Job: hold a push bar across the back of a crane's mast so that the user can steer the crane.

The bar is a 28 mm round tube, powder coated, that lies horizontally and is centred on the mast. It must slide in from the side after painting and then be kept from sliding or turning by one M6 bolt through its middle, square to the bar and parallel to the mast. The mast is a steel box tube with an 8 mm wall; its rear face is 60 mm wide with 10 mm corner radii.

Worst case, someone pushes with 400 N on one grip, 335 mm from the middle. Yearly need: 2,000.

A short piece of thick tube, welded across the mast's back, does this with one saw cut at each end and one drilling. It is S355 like the mast, and is coated with it.

The tube is 40 x 5.5 mm, so the bore is 29 mm. That leaves 0.5 mm a side for the bar's coating and for sliding it in.

Length matters most. A 400 N push at 335 mm tries to twist the bar out, and the sleeve's ends resist. With 80 mm between them the nearer end sees 400 x (335 + 40) / 80 = 1.9 kN; a 40 mm sleeve would see 3.6 kN. The sleeve overhangs the mast by 10 mm on each side.

A 6.5 mm hole goes through both walls at mid-length for the M6 bolt. It is drilled in a jig so that it meets the bar's own hole.

The model, in FreeCAD:

```python
"""Bar sleeve."""

import FreeCAD as App
import Part
from FreeCAD import Vector

SLEEVE = dict(d=40, wall=5.5)
HOLE = {6: 6.5, 8: 8.5, 10: 11, 12: 12.5, 16: 16.5, 20: 20.5}  # for bolts and pins
SLEEVE_L = 80

start = Vector(-SLEEVE_L / 2, 0, 0)
outer = Part.makeCylinder(SLEEVE["d"] / 2, SLEEVE_L, start, Vector(1, 0, 0))
bore = Part.makeCylinder(SLEEVE["d"] / 2 - SLEEVE["wall"], SLEEVE_L, start, Vector(1, 0, 0))
tube = outer.cut(bore)

# Hole right through along y
cross_hole = Part.makeCylinder(
    HOLE[6] / 2, 2 * SLEEVE["d"], Vector(0, -SLEEVE["d"], 0), Vector(0, 1, 0)
)

result = tube.cut(cross_hole)
Part.show(result)
```
